Job: the end wall of a scrubbing deck, on the side where staff pull the roller out. Measure from the roller's axis, y rearward and z up.

The deck's hood ends against the inner face. It is a 2 mm channel, y ±44 outside, with its top at z 44 and its walls down to z −20. The roller, 76 mm across, must slide out endways through this wall. An end cap then covers the hole, 94 mm wide from z −24 to 62 and 3 mm thick where it is held; two M4 thumb screws, 8 mm long, hold it at y ±26, z 53. The cap carries the roller's free end: 40 N upward and 17 N fore and aft.

An 8 mm spray tube ends on the inner face at y −36, z 30, and must be closed there. The floor is at z −38; stay 10 mm above it. A tyre turns in front, so keep behind y −52. Water and detergent all day. We need 1,000 a year.

A flat plate of stainless 304, laser cut, needs no bend and no coating. It is 4 mm thick so that the M4 thumb screws can be tapped straight into it, with nearly six threads.

The opening is 79 mm wide, which gives the roller 1.5 mm all round. It is open below, because the roller reaches 15 mm lower than the plate. That leaves an arch 94 mm wide: 22.5 mm of steel over the opening, and two legs 7.5 mm wide that run down to z −23, past the hood's walls. The hood is welded to the arch, which stiffens the legs.

The fore-and-aft load acts 53 mm under the screws: 17 × 53 = 0.9 N m, or 17 N on each screw over their 52 mm spacing.

The spray tube's centre lies 47 mm from the axis, outside the opening's 39.5 mm radius. The plate is solid there and closes the tube.

CAD program (CadQuery, mm):

```python
"""Service cheek."""

import cadquery as cq

SIDES = (1, -1)  # rear, front
PLATE = 4
ROLLER_D = 76
HOOD_HEM = -20
CHEEK_W = 94
THUMB_SCREWS = [(s * 26, 53) for s in SIDES]

CHEEK_TOP = THUMB_SCREWS[0][1] + 9
CHEEK_LOW = HOOD_HEM - 3

cheek = (
    cq.Workplane("YZ")
    .center(0, (CHEEK_TOP + CHEEK_LOW) / 2)
    .rect(CHEEK_W, CHEEK_TOP - CHEEK_LOW)
    .extrude(PLATE)
    .edges("|X")
    .fillet(3)
)

roller_slot = (
    cq.Workplane("YZ")
    .center(0, -ROLLER_D / 2)
    .slot2D(2 * ROLLER_D + 3, ROLLER_D + 3, 90)
    .extrude(PLATE)
)

screw_holes = cq.Workplane("YZ").pushPoints(THUMB_SCREWS).circle(4 / 2).extrude(PLATE)

result = cheek.cut(roller_slot).cut(screw_holes)
```
